As a flooded outrunner's spine, this part carries the stator outside and the bearings inside. From its front face: a cover with a 21.95 mm spigot, 1.45 mm long, is held by four M4 screws on a 31 mm circle, 45 degrees off vertical; a 608 bearing (22 × 7 mm) starts at 1.5 mm and a 6800 bearing (19 × 5 mm) at 77.5 mm, with a 14 mm shaft between; a stator stack with a 22 mm bore runs from 23.5 to 73.2 mm and is driven by a 2 × 2 × 20 mm key centred at 48 mm, 15 degrees above horizontal; a 42 mm aluminium seat surrounds the first 8 mm and opens to 44 mm behind them, and a 4 mm dowel at the top of the 31 mm circle takes the torque. The rear bearing sees 346 N sideways and the stator 3.5 N m, salt water must drain, and 500 are needed yearly.

The rear bearing sits at the end of a long thin tube, and any bending there eats into the rotor's gap. I choose 316 stainless, nearly three times as stiff as aluminium, and turn flange and tube from one bar.

The tube is 21.95 mm outside, which leaves a glue line under the stack, and 16 mm inside, so the shaft runs 1 mm clear. Round the rear bearing only 1.5 mm of wall remains. A 24 mm step gives the stack a shoulder at 23.5 mm, with an undercut so that it seats squarely. The keyway is 1.2 mm deep.

The flange, 41.94 mm across and 13.5 mm thick, has room for M4 threads 8 mm deep and the dowel's press hole. Both bearing seats are 0.01 mm over size, so ceramic rings slide in and aren't stressed. Behind the front bearing a 19 mm chamber drains through a 3 mm hole at its lowest line. Electrocoat separates the steel from the aluminium seat. The bearing seats, the tube's outside, the threads and the dowel's hole are masked first: 0.02 mm of coat on the wall would leave each bearing seat 0.03 mm too small for its ring.

The part in CadQuery (millimetres):

```python
"""Motor base. z = 0 is its front face, z runs aft along the shaft, and y points up."""

from math import cos, radians, sin, tan
import cadquery as cq

POCKET_D = 42
COVER_SPIGOT_L = 1.5
BASE_L = 82.5
FLANGE_D, FLANGE_T = POCKET_D - 0.06, 13.5
BASE_PCD, BASE_SCREWS, BASE_SCREW_TURN = 31, 4, 45
DOWEL_D = 4
DOWEL_TURN = 90
DOWEL_PRESS = 0.02
DOWEL_HOLE_L = 8
TUBE_D, TUBE_PLAY, TUBE_BORE = 22, 0.05, 16  # the play is the stack's glue line
TUBE_STEP_D, TUBE_STEP_L, UNDERCUT_D, UNDERCUT_L = 24, 23.5, 21.4, 1
KEY_W, KEY_L, KEY_SUNK, KEY_AT = 2, 20, 1.2, 48  # DIN 6885 A
SUMP_D, SUMP_L, DRAIN_D = 19, 4, 3  # the room behind the front bearing runs dry through a hole at its lowest line
FRONT_D = 22
FRONT_W = 7
REAR_D = 19
REAR_W = 5
FRONT_SEAT_D, REAR_SEAT_D = FRONT_D + 0.01, REAR_D + 0.01  # H7
SEAT_RELIEF = 0.5
LEAD_IN, EDGE_BREAK = 0.5, 0.3
TOOTH_TURN = 15
THREAD_PITCH = 1.25
METRIC = {4: (0.7, 4.5, 8.96, 2.5), 5: (0.8, 5.5, 11.2, 3), 6: (1, 6.6, 13.44, 4)}
BASE_SCREW = (4, 10)
BASE_THREAD_L, BASE_DRILL_L = 8, 10.5
DRILL_POINT = 140


def polar(r, angle):
    return r * cos(radians(angle)), r * sin(radians(angle))


def radial_plane(turn, z=0):
    """A plane on the z axis that faces outward at the angle `turn`; its y is along the axis."""
    return cq.Plane((0, 0, z), (*polar(1, turn + 90), 0), (*polar(1, turn), 0))


def cylinder(d, length, z=0):
    """A cylinder on the z axis that runs up from height z."""
    return cq.Workplane("XY", origin=(0, 0, z)).circle(d / 2).extrude(length)


def tapped_hole(size, thread_l, drill_l):
    """The room of a blind tapped hole that runs up from z = 0."""
    core = (size - (METRIC[size][0] if size in METRIC else THREAD_PITCH)) / 2
    point = core / tan(radians(DRILL_POINT / 2))
    return (
        cq.Workplane("XZ")
        .polyline([(0, 0), (0, drill_l + point), (core, drill_l), (core, thread_l), (size / 2, thread_l), (size / 2, 0)])
        .close()
        .revolve(360, (0, 0), (0, 1))
    )


tube, seat_l = TUBE_D - TUBE_PLAY, COVER_SPIGOT_L + FRONT_W
undercut = (
    cq.Workplane("XY", origin=(0, 0, TUBE_STEP_L))
    .circle(TUBE_D / 2)
    .circle(UNDERCUT_D / 2)
    .extrude(UNDERCUT_L)
)
base = (
    cylinder(FLANGE_D, FLANGE_T)
    .faces("<Z").edges().chamfer(LEAD_IN)
    .union(cylinder(TUBE_STEP_D, TUBE_STEP_L))
    .union(cylinder(tube, BASE_L))
    .cut(cylinder(TUBE_BORE, BASE_L))
    .cut(undercut)
)

# bearing seats, and the sump with its drain
rear_seat_l = REAR_W + SEAT_RELIEF
base = (
    base.cut(cylinder(FRONT_SEAT_D, seat_l))
    .cut(cylinder(SUMP_D, seat_l + SUMP_L))
    .cut(cylinder(REAR_SEAT_D, rear_seat_l, BASE_L - rear_seat_l))
)
base = base.faces("<Z").edges(cq.selectors.RadiusNthSelector(0)).chamfer(EDGE_BREAK)
base = base.faces(">Z").edges().chamfer(EDGE_BREAK)
drain = cq.Workplane(radial_plane(-90, seat_l + SUMP_L / 2)).circle(DRAIN_D / 2).extrude(FLANGE_D)
base = base.cut(drain)

# keyway for the stator
keyway = (
    cq.Workplane(radial_plane(TOOTH_TURN, KEY_AT))
    .workplane(offset=TUBE_D / 2 - KEY_SUNK)
    .slot2D(KEY_L, KEY_W, 90)
    .extrude(KEY_W)
)
base = base.cut(keyway)

screw_hole = tapped_hole(BASE_SCREW[0], BASE_THREAD_L, BASE_DRILL_L).val()
screw_holes = (
    cq.Workplane("XY")
    .polarArray(BASE_PCD / 2, BASE_SCREW_TURN, 360, BASE_SCREWS)
    .eachpoint(lambda loc: screw_hole.moved(loc))
)
dowel_hole = (
    cq.Workplane("XY")
    .pushPoints([polar(BASE_PCD / 2, DOWEL_TURN)])
    .circle((DOWEL_D - DOWEL_PRESS) / 2)
    .extrude(DOWEL_HOLE_L)
)

result = base.cut(screw_holes).cut(dowel_hole)
```
